- Worm wheel segment that bends a digit of a robot hand; one design for the fingers and the thumb.
- Datum: the 3 mm axle; y toward the worm, z along the straight digit.
- Worm: hardened steel, single start, right hand, module 0.5, pitch diameter 6 mm, tip 6.8 mm, along z at y = 10. Its thread is 0.15 mm thinner than standard.
- The worm's contact line moves over the wheel from 11° on the +z side of y to 78° on the other.
- The wheel turns in a slot 4.5 mm wide.
- It drives a steel key (finger) or a tongue (thumb), each with a flat at y = −3.2 that starts at z = −2 and runs toward the tip.
- Peak torque 2.6 N·m, rated 1.45, in short slow strokes under grease.
- 10,000 a year.

Ratio and distance fix 28 teeth: (6 + 14) / 2 = 10 mm. At peak the teeth carry 2.6 N·m / 7 mm = 370 N, a lot for module 0.5. So the wheel is phosphor bronze against the hard worm, its teeth take the 0.15 mm that the thread gives up, and a throat wraps them round the worm for 1.4 mm to each side of the middle. The width is 4.2 mm, which leaves 0.15 mm per side in the slot.

Worm and wheel overlap for about 28° to each side of the contact line. Teeth are therefore needed from 39° to −106°; I keep thirteen, from 45° to −122°. The blank is hobbed all round and then milled to its outline.

The rest is a hub of 6.2 mm radius with an open notch. Its face at 3.2 mm leaves 1.7 mm of bronze beside the bore, and takes up to 490 N at its outer end, 5.3 mm out.

CAD program (FreeCAD, mm):

```python
"""Bend sector. Its notch takes a finger's key, or the tongue of the thumb's middle segment. x and y here are the brief's y and z; the axle lies along z."""

import FreeCAD as App
import Part
from FreeCAD import Vector
from math import acos, asin, atan2, cos, degrees, dist, hypot, pi, radians, sin, tan

AXLE = 3
MODULE, FLANK, BACKLASH = 0.5, 20, 0.02
TOOTH_GAIN, THROAT = 0.15, 1.4  # what a bronze tooth has of the steel thread's thickness; how far to each side its flanks wrap the worm
WORM_D = 6
WORM_TIP = 6.8
LEAD = pi * MODULE
HELIX = degrees(atan2(MODULE, WORM_D))
BEND_TEETH = 28
WHEEL_W = 4.2
WHEEL_BORE = AXLE
BEND_ARC = (-9.5, 3.5)
BEND_HUB = 6.2
TONGUE = (-7.4, -3.2)
TONGUE_END = -2


def turned(point, angle):
    a = radians(angle)
    return point[0] * cos(a) - point[1] * sin(a), point[0] * sin(a) + point[1] * cos(a)


def joined(runs):
    """A face bounded by points and arcs (start, middle, end), with straight lines between them."""
    edges = []
    for run, after in zip(runs, runs[1:] + runs[:1]):
        if len(run) == 3 and dist(run[0], run[2]) > 1e-6:
            edges.append(Part.Arc(*(Vector(*p, 0) for p in run)).toShape())
        if dist(run[-1], after[0]) > 1e-6:
            edges.append(Part.LineSegment(Vector(*run[-1], 0), Vector(*after[0], 0)).toShape())
    return Part.Face(Part.Wire(edges))


def belt(wheels):
    """The outline that runs anticlockwise through points (u, v) and round circles (u, v, r); a negative r is a hollow."""
    wheels = [(*w, 0)[:3] for w in wheels]
    ways = [atan2(b[1] - a[1], b[0] - a[0]) - asin((b[2] - a[2]) / dist(a[:2], b[:2])) for a, b in zip(wheels, wheels[1:] + wheels[:1])]
    runs = []
    for (u, v, r), come, go in zip(wheels, ways[-1:] + ways[:-1], ways):
        sweep = (go - come) % (2 * pi) if r > 0 else -((come - go) % (2 * pi))
        runs.append([(u + r * sin(come + sweep * k), v - r * cos(come + sweep * k)) for k in (0, 0.5, 1)] if r else [(u, v)])
    return joined(runs)


def throat_rise(z):
    """How much shallower a wheel's gaps are at z than in the middle."""
    return hypot(WORM_TIP / 2, min(abs(z), THROAT)) - WORM_TIP / 2


def spline(points):
    curve = Part.BSplineCurve()
    curve.interpolate(points)
    return curve.toShape()


def toothed(teeth, width):
    """A worm wheel's rim about z, one tooth on x. Its right-hand involute teeth wrap the worm in a throat; their tips run straight"""
    pitch, flank = MODULE * teeth / 2, radians(FLANK)
    base, tip, root = pitch * cos(flank), pitch + MODULE, pitch - 1.25 * MODULE

    def involute(r):
        a = acos(min(base / r, 1))
        return tan(a) - a

    def flank_point(middle, way, r, z):
        to_worm, in_throat = pitch + WORM_D / 2 - r, max(-THROAT, min(z, THROAT))
        half = (LEAD / 2 + TOOTH_GAIN - BACKLASH) / 2 + (hypot(to_worm, in_throat) - to_worm) * tan(flank)
        along = MODULE / 2 * atan2(in_throat, to_worm) + (z - in_throat) * tan(radians(HELIX))
        return Vector(*turned((r, 0), middle + degrees((along + way * half) / pitch + way * (involute(pitch) - involute(r)))), z)

    def section(z):
        edges, radii = [], [tip - (tip - root - throat_rise(z)) * k / 4 for k in range(4, -1, -1)]
        for middle in (360 * k / teeth for k in range(teeth)):
            rise, fall = ([flank_point(middle, way, r, z) for r in radii] for way in (-1, 1))
            edges += [
                spline(rise),
                Part.LineSegment(rise[-1], fall[-1]).toShape(),
                spline(fall[::-1]),
                Part.LineSegment(fall[0], flank_point(middle + 360 / teeth, -1, radii[0], z)).toShape(),
            ]
        return Part.Wire(edges)

    low, *throat, high = map(section, (-width / 2, -THROAT, 0, THROAT, width / 2))
    faces = [Part.Face(low), Part.Face(high)]
    faces += Part.makeLoft(throat, False, False).Faces
    faces += Part.makeLoft([low, throat[0]], False, True).Faces
    faces += Part.makeLoft([throat[-1], high], False, True).Faces
    skin = Part.Compound(faces)
    skin.sewShape()
    return Part.makeSolid(skin.Shells[0])


def sector(teeth, arc, hub):
    """What stays of a wheel: its hub, and the teeth between two gaps."""
    first, last = (360 / teeth * k for k in arc)
    reach, tool = MODULE * teeth / 2 + 4 * MODULE, 1.55
    centre = hub + tool + 0.05
    lean = degrees(asin(tool / centre))
    rim = [turned((reach, 0), first + (last - first) * k / 6) for k in range(7)]
    return belt([(0, 0, hub), (*turned((centre, 0), first - lean), -tool), *rim, (*turned((centre, 0), last + lean), -tool)])


keep = sector(BEND_TEETH, BEND_ARC, BEND_HUB)
keep.translate(Vector(0, 0, -WHEEL_W))
wheel = toothed(BEND_TEETH, WHEEL_W).common(keep.extrude(Vector(0, 0, 2 * WHEEL_W)))

notch = Part.makeBox(TONGUE[1] + 10, 10 - TONGUE_END, 2 * WHEEL_W, Vector(-10, TONGUE_END, -WHEEL_W))
corner = [e for e in notch.Edges if e.CenterOfMass.distanceToPoint(Vector(TONGUE[1], TONGUE_END, 0)) < 1e-6]
wheel = wheel.cut(notch.makeFillet(1.5, corner))
wheel = wheel.cut(Part.makeCylinder(WHEEL_BORE / 2, 2 * WHEEL_W, Vector(0, 0, -WHEEL_W)))

result = wheel
Part.show(result)
```
